- Purpose: closes a hand opening in the roof of a drone's body and keeps showers off the electronics below. It comes off only for service.
- Datum: the middle of the opening.
- Opening: two crossed rectangles, 66 wide x 78 long and 54 wide x 88 long.
- The roof is 80 mm wide with 5 mm corner radii, so its flat part is 70 mm wide.
- M3 threads lie in the roof at ±30 mm across and ±45 mm along.
- Lengthways, a hinged lid ends 52 mm from the datum on one side. The other side is free for 57 mm.
- At the front place, the lid's rubber seal is stuck on the roof and begins 50.5 mm from the datum, on the lid's side.
- At the rear place, the opened lid comes to rest on this part.
- Two places in each aircraft, so 300 a year.

A flat plate does this job, so I laser-cut it from 1.2 mm 5052 and bend nothing.

Its width is the whole flat of the roof, 70 mm. That gives only 2 mm of overlap beside the opening's widest part, too little for a foam gasket, so the plate is bedded on a sealant that doesn't set. It can then still be lifted off for service. At the ends there is more room: 100 mm of length overlaps the opening by 6 mm and stays 2 mm clear of the lid, and 0.5 mm clear of its seal at the front place.

The 3.4 mm holes sit over the threads in the corners, where the crossed opening leaves metal. The corners are rounded to 5 mm. The plate is symmetrical, so it can't be fitted the wrong way round, and the same piece serves front and rear.

The model, in build123d:

```python
"""Hatch. It is bedded on a sealant that doesn't set."""

from build123d import *

M3_CLEAR = 3.4
HATCH = (70, 100)
HATCH_T = 1.2
HATCH_R = 5
HATCH_SCREW = (30, 45)
LOW = (Align.CENTER, Align.CENTER, Align.MIN)
CUT = Mode.SUBTRACT
MIDDLE = [(0, 0)]


def corners(x, y, y0=0):
    return [(sx * x, y0 + sy * y) for sx, sy in ((1, 1), (-1, 1), (-1, -1), (1, -1))]


def along_z(d, z0, z1, at=MIDDLE, mode=Mode.ADD):
    """Round bosses or holes at places (x, y)."""
    with Locations(*[(x, y, z0) for x, y in at]):
        Cylinder(d / 2, z1 - z0, align=LOW, mode=mode)


def rounded(w, h, r, plane=Plane.XY, at=MIDDLE):
    with BuildSketch(plane) as sketch:
        with Locations(*at):
            RectangleRounded(w, h, r)
    return sketch.sketch


with BuildPart() as hatch:
    extrude(rounded(*HATCH, HATCH_R), HATCH_T)
    along_z(M3_CLEAR, 0, HATCH_T, corners(*HATCH_SCREW), CUT)

result = hatch.part
```
